This part closes the gear room on top of a robot's floor reducer and carries the two motors that drive its centre wheel. Datum: the wheel's axis and the seat on the reducer's case.

- Case: recess 664 mm in diameter and 10 mm deep, eight M12 threads on 634 mm, the first at 22.5°.
- Motors, on top at x = ±200 mm: 180 mm pilot, four M12 screws on 215 mm at 45°, 46 kg each.
- Pinions: 70 mm over the tips, teeth 32 to 56 mm below the motors' face. Peak tooth force 3 kN.
- Wheel: teeth 3 to 25 mm below the seat.
- A fixed 130 mm tube passes up the middle while this part turns round it. A 130 × 160 × 12 mm shaft seal keeps the grease in.

Grease is filled from above, and a motor must lift out with its pinion on. We need 150 a year.

The gear mesh sets the thickness. With 30 mm between seat and motor face, the pinion teeth run from 2 to 26 mm under the plate and cover the wheel's whole face. More than 1 mm either way would leave part of it bare.

I cut a disc from 35 mm S235 plate and mill only what locates or seals: both faces, to leave 30 mm, the rim at 663.8 mm, two 180.2 mm motor pilots and the middle. As rolled, the faces would be too uneven to seal or to hold the pinions square to the wheel. The pilots go right through, so a 70 mm pinion passes. A casting would need a pattern and the same milling.

The middle is bored 136 mm, 3 mm clear of the tube, with a seat of 160 × 12 mm for the seal from above. That leaves 30 mm of plate between seal seat and pilots. The motor screws have threads through the full plate. Two M22 plug holes, 200 mm from the axis and square to the motors, are for grease.

The part in CadQuery (millimetres):

```python
"""A1 gear cover: z = 0 is the motors' face, and the seat on the case lies at z = -30."""

import math
import cadquery as cq

LEAD_IN = 1
PILOT_PLAY = 0.2  # at a milled pilot: off the spigot, or onto the bore where the spigot has a catalogue size
CLEARANCE = {12: 13.5}  # ISO 273 medium
PLUG = 22  # DIN 908 screw plugs, to fill and vent the gear room, which runs in NLGI 00 grease


def polar(radius, angle, centre=(0, 0)):
    return centre[0] + radius * math.cos(math.radians(angle)), centre[1] + radius * math.sin(math.radians(angle))


def circle_of(diameter, count, first=None):
    """A bolt circle; it straddles the +x axis unless the first angle is given."""
    return [polar(diameter / 2, (180 / count if first is None else first) + k * 360 / count) for k in range(count)]


MOTOR_PILOT = 180
MOTOR_HOLES = circle_of(215, 4)
MODULE = 2.5
PINION_TEETH = 26
A1_TEETH = 134
A1_CENTRES = MODULE * (PINION_TEETH + A1_TEETH) / 2
PLATE = 30  # motor plates
CABLE_TUBE_SEAT = 130
A1_COVER = 664
A1_SEAL = (CABLE_TUBE_SEAT, 160, 12)
A1_MOTOR_ANGLES = (0, 180)
A1_MOTORS = [polar(A1_CENTRES, a) for a in A1_MOTOR_ANGLES]


def motor_spots(motors):
    return [(x + u, y + v) for x, y in motors for u, v in MOTOR_HOLES]


# motor pilots, cable way and seal seat, with their lead-ins
cover = (
    cq.Workplane("XY")
    .circle((A1_COVER - PILOT_PLAY) / 2)
    .extrude(-PLATE)
    .pushPoints(A1_MOTORS)
    .hole(MOTOR_PILOT + PILOT_PLAY)
    .pushPoints([(0, 0)])
    .cboreHole(CABLE_TUBE_SEAT + 6, A1_SEAL[1], A1_SEAL[2])
    .faces(">Z")
    .edges()
    .filter(lambda e: e.radius() < A1_COVER / 4)
    .chamfer(LEAD_IN)
)

# screws, motor screws and plugs
result = (
    cover
    .pushPoints(circle_of(634, 8))
    .hole(CLEARANCE[12])
    .pushPoints(motor_spots(A1_MOTORS))
    .hole(12)
    .pushPoints(circle_of(400, 2))
    .hole(PLUG)
)
```
